The air-filled barrel of an underwater gripper needs its rear end closed, at depths to 300 m (3.0 MPa), and the motor's cable brought out. From the barrel's end face inward, the barrel is 32 mm outside, 28 mm inside for 7.5 mm, then tapers to 27 mm at 9 mm and stays so to 21 mm, where it narrows for the motor. Four countersunk M3 screws come in radially through it at 4.5 mm depth, at 90° to each other. The cable has a potted M10 x 1.5 gland with a 10 mm thread and an O-ring under its 14 mm hexagon. Behind the closure the motor's two leads lie coiled, and they must not be twisted when it is fitted or removed. Forty a year, in sea water.

Because the leads may not twist, the closure is a plug that is pushed straight in, not a screwed lid. It is turned from 6061-T6 bar and anodised.

A 2 mm flange of 32 mm diameter stops on the barrel's end. The sea pushes with 3.0 x π/4 x 27² = 1.7 kN, and the flange takes it at about 13 MPa; the four screws only keep the cap from coming out.

The plug is 27.9 mm where the screws enter and 26.9 mm beyond. The O-ring sits on the smaller part, 11 mm in, so it passes the screw holes in the wider mouth uncut. Its groove squeezes 2 mm cord by 22%.

The gland's thread is 10 mm long, from the outer face to a 20 mm recess that gives the coiled leads room. About 2.4 mm of metal stays between that thread and the screws' blind holes, so the screws open no leak path.

CAD program (build123d, mm):

```python
"""Gripper end cap."""

from build123d import *

TAP_DRILL = {2: 1.6, 2.5: 2.05, 3: 2.5, 4: 3.3, 5: 4.2, 6: 5, 8: 6.8, 10: 8.5}
PITCH = {2: 0.4, 2.5: 0.45, 3: 0.5, 4: 0.7, 5: 0.8, 6: 1, 8: 1.25, 10: 1.5}
LOCK_AT = 4.5
PORT_THREAD = 10  # length of the cable gland's thread
BARREL_D = 32
BARREL_BACK = -220
BARREL_MOUTH = 28
BARREL_BORE = 27
PLUG_STEP, PLUG_GLAND, PLUG_L, GLAND_W, GLAND_DEPTH = 7.5, 11, 19, 2.65, 1.55  # glands for 2 mm cord
BARREL_SCREWS, BARREL_SCREW_DEPTH = (45, 135, 225, 315), 5
CAP_SHOULDER = -38
END_CAP_T = 2
END_RECESS = 20
END_FLOOR = PORT_THREAD - END_CAP_T
HIGH = (Align.CENTER, Align.CENTER, Align.MAX)


def at(point, z=(0, 0, 1), x=None):
    """A place: its origin, and the ways of its z and x."""
    return Location(Plane(origin=point, x_dir=x, z_dir=z))


def outline(corners, plane=Plane.XY):
    """A sketch through corners (x, y) or (x, y, radius)."""
    with BuildSketch(plane) as sketch:
        with BuildLine():
            Polyline(*[c[:2] for c in corners], close=True)
        make_face()
        for x, y, radius in (c for c in corners if len(c) == 3):
            fillet(sketch.vertices().sort_by_distance((x, y, 0))[0], radius)
    return sketch.sketch


def profile(*corners):
    """A half section to revolve about Z, through corners (diameter, z) or (diameter, z, chamfer)."""
    spots, points = [Vector(c[0] / 2, c[1]) for c in corners], []
    for k, corner in enumerate(corners):
        near = (spots[k - 1], spots[(k + 1) % len(spots)])
        points += [spots[k] + (p - spots[k]).normalized() * corner[2] for p in near] if len(corner) == 3 else [spots[k]]
    return outline([(p.X, p.Y) for p in points], Plane.XZ)


def bore(d, depth):
    """A hole down from the present locations."""
    Cylinder(d / 2, depth, align=HIGH, mode=Mode.SUBTRACT)


def core_depth(d, depth):
    """A blind thread is drilled three pitches deeper."""
    return depth + 3 * PITCH[d]


def tapped(d, depth):
    bore(d, depth)
    bore(TAP_DRILL[d], core_depth(d, depth))


def radial(d, z, angles=(0, 180)):
    """Places on a cylinder about Z, with their z outward."""
    return [Rot(0, 0, angle) * at((d / 2, 0, z), (1, 0, 0)) for angle in angles]


def gland(z, way, seal):
    """Corners of an O-ring's groove about z, on a plug for that bore."""
    d, root, half = seal - 0.1, seal - 2 * GLAND_DEPTH, way * GLAND_W / 2
    return [(d, z - half), (root, z - half), (root, z + half), (d, z + half)]


CARTRIDGE_D = BARREL_BORE - 0.1
CAP_SCREWS_Z = (CAP_SHOULDER - LOCK_AT, BARREL_BACK + LOCK_AT)
FRONT_CAP_LOCKS, END_CAP_LOCKS = (radial(BARREL_MOUTH - 0.1, z, BARREL_SCREWS) for z in (CAP_SCREWS_Z[0], LOCK_AT))


def barrel_plug(z, way):
    """Corners of a cap's spigot from its shoulder at z: the screws' step, the gland and a lead-in. It is pushed in without turning."""
    step = z + way * PLUG_STEP
    return [(BARREL_MOUTH - 0.1, z), (BARREL_MOUTH - 0.1, step, 0.3), (CARTRIDGE_D, step), *gland(z + way * PLUG_GLAND, way, BARREL_BORE), (CARTRIDGE_D, z + way * PLUG_L, 0.6)]


with BuildPart() as cap:
    revolve(profile((10, -END_CAP_T, 0.4), (BARREL_D, -END_CAP_T, 0.5), (BARREL_D, 0, 0.3), *barrel_plug(0, 1), (END_RECESS, PLUG_L, 0.5), (END_RECESS, END_FLOOR), (10, END_FLOOR)), Axis.Z)
    with Locations(*END_CAP_LOCKS):
        tapped(3, BARREL_SCREW_DEPTH)

result = cap.part
```
